Inside a robot's forearm joint, a torch cable of 26 mm and four motor leads of 4 and 5 mm pass through a hollow reducer. Its input shaft turns at up to 3,600 rpm and would wear them through. This piece keeps them apart and turns slowly with the forearm.

Depths run back from the front face of the forearm's hub.

- Hub: bore 45 mm, from 0 to 14.
- Input shaft and its pulley: bore 46 mm, from 15 to 104. The pulley's screw heads end at 108.
- In front of the hub there is an opening of 56 mm in the forearm.
- The piece may touch nothing that turns fast.
- 100 needed a year.

A thin tube held at one end only is what fits, turned from 6061-T6 bar. The hub is the only slow part within reach, so the liner is pressed in there: 45.06 mm over 13 mm of length, in a 45 bore. A collar of 52 x 3 mm stops it at the hub's face and passes the 56 opening.

Behind the seat the outside drops to 44.6, which leaves 0.7 mm all round inside the 46 bore. The inside is 41, so the wall there is 1.8 mm. Cable and leads fill about 45% of the bore.

The tube reaches 112 deep, 4 mm past the pulley's screw heads, so that no lead can touch them as it leaves. The rear mouth is chamfered for the leads.

The part in build123d (millimetres):

```python
"""Roll liner. It is pressed into the roll hub, and keeps the cables off the reducer's turning shaft, its pulley and the pulley's screws."""

from build123d import *

ADD = Mode.ADD
WAYS = {"X": (1, 0, 0), "Y": (0, 1, 0), "Z": (0, 0, 1), "-X": (-1, 0, 0), "-Y": (0, -1, 0), "-Z": (0, 0, -1)}
ROLL_LINER = (41, 45, 112)  # bore, seat, length


def spot(axis, at, w):
    return {"X": (w, at[0], at[1]), "Y": (at[0], w, at[1]), "Z": (at[0], at[1], w)}[axis[-1]]


def seat(axis, w, at=(0, 0), turn=0):
    """A place whose z points along the axis."""
    return Location(Plane(spot(axis, at, w), x_dir=WAYS["Y" if axis[-1] == "X" else "X"], z_dir=WAYS[axis])) * Rot(0, 0, turn)


def figure(points, radius=0):
    """A flat outline through corners (u, v) or (u, v, radius)."""
    with BuildSketch() as flat:
        with BuildLine():
            Polyline([p[:2] for p in points], close=True)
        make_face()
        for p in points:
            if r := (p[2] if len(p) > 2 else radius):
                fillet(flat.vertices().sort_by_distance((p[0], p[1], 0))[0], r)
    return flat.sketch


def lathe(profile, axis="Z", at=(0, 0), mode=ADD):
    """A body of revolution through corners (diameter, station) or (diameter, station, radius)."""
    place = seat(axis, 0, at)
    revolve(place * (Plane.XZ * figure([(p[0] / 2, *p[1:]) for p in profile])), Axis(place.position, WAYS[axis]), mode=mode)


bore_d, d, length = ROLL_LINER
with BuildPart() as liner:
    lathe([(bore_d + 4, 3), (52, 3), (52, 0), (d + 0.06, 0), (d + 0.06, -13), (d - 0.4, -14), (d - 0.4, -length), (bore_d + 1.4, -length), (bore_d, 2 - length), (bore_d, 0)])

result = liner.part
```
